- Purpose: limits how far a robot's body can turn on its base. A round dog under the turning table runs into it from either side.
- Datum: top of the base plate (S235, 20 mm), which the block stands on, and the turning axis.
- Dog: 29.5 mm across, on a 225 mm radius, reaching from the table's underside at 129 mm down to 79 mm.
- A urethane buffer, 40 mm across and 15 mm thick with an M8 stud 12 mm long, must meet the dog on each side, centred 92 mm up.
- Inductive switches pass overhead with their faces at 117 mm. They sense steel within 5 mm.
- Bearing ring: out to 190 mm radius, above 97 mm.
- Load: 4,000 N·m from the drive, or 18 kN at the dog.
- 300 a year.

18 kN arrives some 95 mm above the plate, so the block is a short cantilever, wide at the foot and narrow at the top. It is plasma-cut from 40 mm S355 and welded to the base plate, with the 40 mm lying radially from 205 to 245 mm. That clears the bearing ring by 15 mm.

The foot is 120 mm long. The head is 26 mm thick, enough for one through thread to take both 12 mm studs with 2 mm between them.

The highest stress is where the taper runs into the head, about 65 mm up: 18 kN × 30 mm over 40 × 27² / 6 mm³, about 110 MPa. That is a third of the steel's yield. A 20 mm radius eases the corner.

The block is 114 mm high, so its top passes 3 mm under the switches and serves as their target.

The model, in CadQuery:

```python
"""Stop block. Stands across the dog's path, with a buffer on each side.

x runs along the dog's path, y is the height above the base plate, and z points away from the turning axis, with z = 0 at 225 mm radius.
"""

import cadquery as cq

STOP_T = 40
STOP_W = 26
STOP_H = 114
STOP_BUFFER_Z = 92


def both_sides(points):
    """An outline that is symmetric about x = 0, from its right half."""
    return points + [(-x, y) for x, y in points[::-1]]


part = (
    cq.Workplane("XY")
    .polyline(both_sides([(60, 0), (60, 10), (STOP_W / 2, 62), (STOP_W / 2, STOP_H)]))
    .close()
    .extrude(STOP_T / 2, both=True)
    .edges("|Z")
    .edges(cq.selectors.BoxSelector((-STOP_W / 2 - 1, 61, -1), (STOP_W / 2 + 1, 63, 1)))
    .fillet(20)
)

buffer_hole = (
    cq.Workplane("YZ")
    .center(STOP_BUFFER_Z, 0)
    .circle(8 / 2)
    .extrude(STOP_W / 2, both=True)
)

result = part.cut(buffer_hole)
```
